Hoses hang under an assembly trolley, and a guard frame on one side keeps feet and carts off them. The frame has an upper and a lower rail, joined near each end by an upright, which is the part wanted here.

- Rails: 304 stainless box section, 25 mm square, with centres 285 mm apart in height. Their facing sides are closed.
- The upright stands flush with the rails' ends and faces. At the front, its side toward the trolley lies flat against a trolley leg.
- The upper rail is fixed to the trolley. The lower rail is fixed only at its front, so the rear upright must hold its other end alone.
- Load: a cart pushing 300 N sideways on the lower rail, at that free end.
- Clean room, wiped down.
- Yearly need: 80.

Between the rails' facing sides there is 285 − 25 = 260 mm, so that is the length, sawn square at both ends. I use the rails' own 25 mm square size in 304, which brings every face flush and welds without a step.

The worst case is the rear upright hanging from the upper rail. The 300 N acts 272.5 mm below its top weld, which makes 82 N m. With a 2 mm wall the section modulus is about 1,230 mm³, so the stress is 67 MPa, well under the yield of 304.

Both ends are welded onto closed walls, so the air inside would blow through the last weld as it heats. A 3.4 mm vent hole, 20 mm above the lower end, lets it out. It is in the rear side, because at the front the leg would cover a hole in the side that faces the trolley. The rear side is free on both uprights, so they are welded in the same way round. Once the welds are cold, a drop of thick, low-outgassing epoxy closes each hole, or wiping fluid and dirt would collect inside.

The part in CadQuery (millimetres):

```python
"""Guard upright."""

import cadquery as cq

GUARD = 25
GUARD_WALL = 2
GUARD_R = 3
GUARD_H = 260


def square_bar(size, radius, length):
    return cq.Workplane("XY").rect(size, size).extrude(length).edges("|Z").fillet(radius)


def square_tube(size, wall, radius, length):
    return square_bar(size, radius, length).cut(square_bar(size - 2 * wall, radius - wall, length))


# weld vent in the rear side, clear of the leg; closed with epoxy after welding
vent = cq.Workplane("XZ", origin=(0, GUARD / 2, 20)).circle(3.4 / 2).extrude(GUARD_WALL)

result = square_tube(GUARD, GUARD_WALL, GUARD_R, GUARD_H).cut(vent)
```
